- Job: holds the two bushes in which a strap reel's spindle turns.
- Datum: the middle of the cart's crossmember; forward is positive.
- Crossmember: 19 mm from front to back, with a 24 mm hole through both walls. The tube is fixed there.
- Bushes: flanged nylon, 16 mm bore, 18.08 mm outside, 17 mm long including a 1 mm flange of 24 mm diameter. One enters from each end.
- The reel's thrust face is at +46.4 mm. A thrust washer runs behind the rear flange. Total end play is 1 mm, half of it in front.
- Load: 250 N at +125 mm.
- Bush running clearance is about 0.13 mm; the reel's rim, 305 mm in radius, should wobble less than 1 mm.
- Damp surroundings; 3,000 a year.

Length is the real choice here. At 85 mm the bush seats are 69 mm apart at their middles. The front one then carries 250 x 157 / 69 = 570 N, about 2.2 MPa, and the clearance lets the rim wobble about 0.9 mm in all. A 40 mm tube would space them only 24 mm apart, double the front load and let the rim wobble about 1.9 mm.

The tube is S235, 23.8 mm outside to enter the crossmember's holes, with an 18 mm bore that grips the bushes by 0.08 mm. The bore is reamed right through in one pass, so both seats are in line. The bush seats end at least 14 mm from the crossmember's walls, away from the heat of the welds.

Both ends are faced, because the length sets the reel's end play. A 0.5 mm chamfer in each mouth leads the bush in.

The model, in CadQuery:

```python
"""Bearing tube. Its rear end is at z = 0, 40.1 mm behind the middle of the crossmember; z points forward."""

import cadquery as cq

EDGE = 0.5  # chamfer on turned ends
BEARING_D, BEARING_BORE, BEARING_LENGTH = 23.812, 18, 85


def make_washer(bore, outside, thickness):
    return cq.Workplane("XY").circle(outside / 2).circle(bore / 2).extrude(thickness)


tube = (
    make_washer(BEARING_BORE, BEARING_D, BEARING_LENGTH)
    .edges("%CIRCLE")
    .edges(cq.selectors.RadiusNthSelector(0))
    .chamfer(EDGE)
)

result = tube
```
